Please draw the plate that presses a toothed belt into its grooved block on a lifting carriage. The belt is 15 mm wide and runs vertically. It stands 1.7 mm proud of the block's face, so the plate bears on the belt alone.

Datum is the middle of the grooved field. Seven belt teeth engage, from 15 mm below it to 15 mm above. The block has four M4 threads, 14 mm left and right and 10 mm up and down. Each screw is tightened to about 500 N. The belt pulls with 250 N at worst, and no tooth may climb out of its groove.

Around the datum there is room for 25 mm to the left. The carriage runs in clean, dry air, and the belt is changed from time to time. 150 a year.

The plate touches only the belt, so the screws bend it across the belt. On each side two screws pull with 1,000 N, 14 mm from the middle, and the belt pushes back at 3.75 mm on average. That gives 1,000 × 10.25 = 10,250 N mm.

With 4 mm of 6061 and a height of 36 mm the section modulus is 36 × 4² / 6 = 96 mm³, so the stress is 107 MPa, two fifths of yield. A 2 mm plate would reach 430 MPa and stay bent.

The height of 36 mm reaches 3 mm past the middles of the first and last tooth, so the outer ones are held down too. The width is 40 mm, which leaves 6 mm outside the screws' centres. Corners are rounded to 3 mm, and the holes are 4.5 mm.

It is a flat piece with no fitted surface, so it is cut by laser and tumbled to take the burr off the side that meets the belt.

The model, in CadQuery:

```python
"""Lift clamp plate."""

import cadquery as cq

LIFT_CLAMP_PITCH = (28, 20)
CLAMP_PLATE_T = 4
CLEAR = {2: 2.4, 3: 3.4, 4: 4.5, 5: 5.5, 6: 6.6, 8: 9}

result = (
    cq.Workplane("XY")
    .box(40, 36, CLAMP_PLATE_T, centered=(True, True, False))
    .edges("|Z")
    .fillet(3)
    .faces(">Z")
    .workplane(origin=(0, 0, CLAMP_PLATE_T))
    .rarray(*LIFT_CLAMP_PITCH, 2, 2)
    .hole(CLEAR[4])
)
```
